A short hinge pin is needed between the two legs of a potato press's lever. The plunger hangs from it by a 14 mm wide eye, which will be sized to your diameter with running play.

The legs are 6 mm round spring steel, parallel, 24 mm between centres. Take the midpoint between their centres as datum. Your axis may lie up to 1 mm above or below it. You also hold the legs together, as they try to spread.

The eye pushes up with 617 N at worst. At this spot the legs themselves bend to 570 MPa, with their tops in tension, and owe their strength to cold work. The lever must last 10,000 such squeezes. Hot food and dishwasher. 40,000 a year.

Drilling the legs would weaken them where they work hardest, so the pin sits between them and is laser welded, with little heat to soften the rod.

With the load spread over the eye's 14 mm in an 18 mm gap, the bending is 308 N × 5.5 mm = 1.7 N m. On a 5 mm pin that is 138 MPa, fine for 304. A 4 mm pin would see 270 MPa, above soft 304's yield.

The pin is 21 mm long, and each end is coped to a 3 mm radius. The copes cradle the legs, locate the pin before welding and give a seam without a gap. The eye keeps 2 mm of room a side.

The axis lies 0.5 mm below the legs' centres. The seam's upper edge is then 2 mm above centre, where the leg sees 380 MPa; a centred pin would put it at 475 MPa. Sawing, coping in a jig and tumbling make it.

The part in OpenSCAD (millimetres):

```openscad
// Cross pin, from the middle of its axis, Z up. The midpoint between the legs' centres lies PIN_DROP above.

$fn = 96;

ROD_D = 6;
LEG_Y = 12;
PIN_D = 5;
PIN_L = 21;
PIN_DROP = 0.5;  // its coped ends cradle the legs, and keep the seams off their stretched top

module legs() {
    for (side = [-1, 1])
        translate([0, side * LEG_Y, PIN_DROP])
            rotate([0, 90, 0])
                cylinder(d = ROD_D, h = 2 * PIN_D, center = true);
}

module pin() {
    difference() {
        rotate([90, 0, 0])
            cylinder(d = PIN_D, h = PIN_L, center = true);
        legs();
    }
}

pin();
```
